This lid closes a cargo drone's hub against rain, carries electronics beneath it, and takes 1.7 kN of inward push from each of four diagonal arms. From the hub's centre, its 2 mm deep well, over a foam seal, runs 1.5 mm inside the outline (±46, -153), (±100, -139), (±144, -95), (±144, 95), (±99, 140), whose corners are rounded by 8 mm; M3 screws enter arm clamps at radii 100, 126 and 153, 18 mm either side of each diagonal, pillars at x ±99.9 and ±125.9, y ±24 and ±56, and at x ±43, y 0 and ±80, a computer at (±43, ±40), radios at x ±65 and ±111, y ±17, and a socket holder at x 0, ±20 and ±52, y 104. Aerial threads of 6.35 mm pass at (±133, 40) and 30 x 16 mm sockets at (±31, 123); 100 are needed yearly.

The lid is a structural plate as well as a cover, so I make it from 2 mm 7075-T6 sheet, which fills the well's depth and ends flush.

Six screws share each arm's 1.7 kN, about 280 N each. Against a 3 mm screw in 2 mm sheet that presses with 47 MPa, which this alloy carries easily.

Every feature goes straight through, so one laser program cuts the whole plate. The edge stands 0.6 mm inside the well, and the M3 holes are 3.4 mm. That play lets one plate drop over more than sixty screw positions. The aerial holes are 6.5 mm. The socket openings are 30.6 x 16.6 mm, with rounded corners.

Paint protects the sheet outdoors.

CAD program (CadQuery, mm):

```python
"""Lid."""

import math
import cadquery as cq

CLEAR = {3: 3.4, 4: 4.5}  # clearance holes
ARM_Z = 292
ARM_ANGLES = (225, 135, 45, 315)  # rotors 1 to 4
HUB_HALF = [(46, -153), (100, -139), (144, -95), (144, 95), (99, 140)]
HUB_CORNER, HUB_GAP, PLATE_T = 8, 20, 2  # HUB_GAP: from the arms' level to each plate
HUB_TOP = HUB_GAP + PLATE_T
LID_INSET = 2.1
CLAMP_STATIONS, CLAMP_SCREW = (100, 126, 153), 18
BAY_X, BAY_PITCH = 43, 40
RADIO_X = 88
RADIO_HOLES = (23, 17)
HOLDER_SCREWS = [(x, 104) for x in (-52, -20, 0, 20, 52)]
SERVICE_AT, SERVICE_SIZE = [(-31, 123), (31, 123)], (30, 16)
AERIAL_AT = [(-133, 40), (133, 40)]
SMA_HOLE = 6.5
SPLAY = 20
LEG_Y = 40
SKID_X = 206
SKID_Z = 17
SOCKET_Z = ARM_Z - HUB_TOP
SOCKET_X = SKID_X - (SOCKET_Z - SKID_Z) * math.tan(math.radians(SPLAY))
SOCKET_HOLES = [(x, y) for x in (-14, 12) for y in (-16, 16)]


def both_sides(half):
    return half + [(-x, y) for x, y in reversed(half)]


def corners(x, y, at=(0, 0)):
    return [(at[0] + i * x, at[1] + j * y) for i in (1, -1) for j in (1, -1)]


def polar(r, angle, across=0):
    c, s = math.cos(math.radians(angle)), math.sin(math.radians(angle))
    return r * c - across * s, r * s + across * c


CLAMP_HOLES = [polar(r, a, s * CLAMP_SCREW) for a in ARM_ANGLES for r in CLAMP_STATIONS for s in (1, -1)]
LEGS = [(side, y) for side in (1, -1) for y in (-LEG_Y, LEG_Y)]
LEG_PILLARS = [(side * (SOCKET_X + u), y + v) for side, y in LEGS for u, v in SOCKET_HOLES]
BAY_PILLARS = [(s * BAY_X, k * BAY_PITCH) for s in (1, -1) for k in (-2, 0, 2)]
COMPUTER_SCREWS = corners(BAY_X, BAY_PITCH)
RADIO_SCREWS = [p for s in (-1, 1) for p in corners(*RADIO_HOLES, (s * RADIO_X, 0))]

service = (
    cq.Workplane("XY")
    .pushPoints(SERVICE_AT)
    .rect(SERVICE_SIZE[0] + 0.6, SERVICE_SIZE[1] + 0.6)
    .extrude(PLATE_T)
    .edges("|Z")
    .fillet(3)
)

lid = (
    cq.Workplane("XY")
    .polyline(both_sides(HUB_HALF))
    .close()
    .offset2D(-LID_INSET, "intersection")
    .extrude(PLATE_T)
    .edges("|Z")
    .fillet(HUB_CORNER - LID_INSET)
)
screws = (
    cq.Workplane("XY")
    .pushPoints(CLAMP_HOLES + LEG_PILLARS + BAY_PILLARS + COMPUTER_SCREWS + RADIO_SCREWS + HOLDER_SCREWS)
    .circle(CLEAR[3] / 2)
    .extrude(PLATE_T)
)
aerials = cq.Workplane("XY").pushPoints(AERIAL_AT).circle(SMA_HOLE / 2).extrude(PLATE_T)

result = lid.cut(screws).cut(aerials).cut(service)
```
